Under each corner of a welded table frame, a removable leg needs a flat, strong place to bolt to. The frame corner is made of two tubes, each 60 mm wide, meeting at 90°; the leg ends in a 10 mm flange with four 13.5 mm holes on a 114 mm square, and M12 × 25 screws with 2.5 mm washers come up from below, tightened to 60 N m. Nothing can be reached from above once the frame is welded, the leg brings up to 4.6 kN of thrust and 410 N m of bending, and 4,000 are needed a year.

With no access from above, the threads must be in this piece. A screw 25 mm long, less 10 mm of flange and 2.5 mm of washer, enters by 12.5 mm, just over one diameter.

Three of the four holes lie under the frame tubes, so thickness matters: 15 mm of plate keeps the screw tips 2.5 mm short of the tubes. A 10 mm plate would let them strike.

The bending puts 410 / 0.114 / 2 = 1.8 kN on each screw of a pair, small beside the 25 kN of preload.

A 138 mm square leaves 12 mm from hole centre to edge. The plate is S235, welded to both tubes. The outline is laser cut with 3 mm corner radii, then the holes are drilled and tapped M12 on a mill. Threads are plugged for welding, and the joint face stays unpainted so that the leg clamps on steel.

The model, in OpenSCAD:

```openscad
// Corner pad.

$fn = 96;

PAD = 138;
PAD_T = 15;
PAD_R = 3;
FLANGE_BOLTS = 114;
M12 = 12;
CORNERS = [[-1, -1], [1, -1], [1, 1], [-1, 1]];

side = PAD;
thickness = PAD_T;
radius = PAD_R;
hole = M12;

eps = 0.01;

module plate() {
    difference() {
        linear_extrude(height = thickness)
            offset(r = radius)
                square(side - 2 * radius, center = true);
        for (c = CORNERS)
            translate([c[0] * FLANGE_BOLTS / 2, c[1] * FLANGE_BOLTS / 2, -eps])
                cylinder(h = thickness + 2 * eps, d = hole);
    }
}

plate();
```
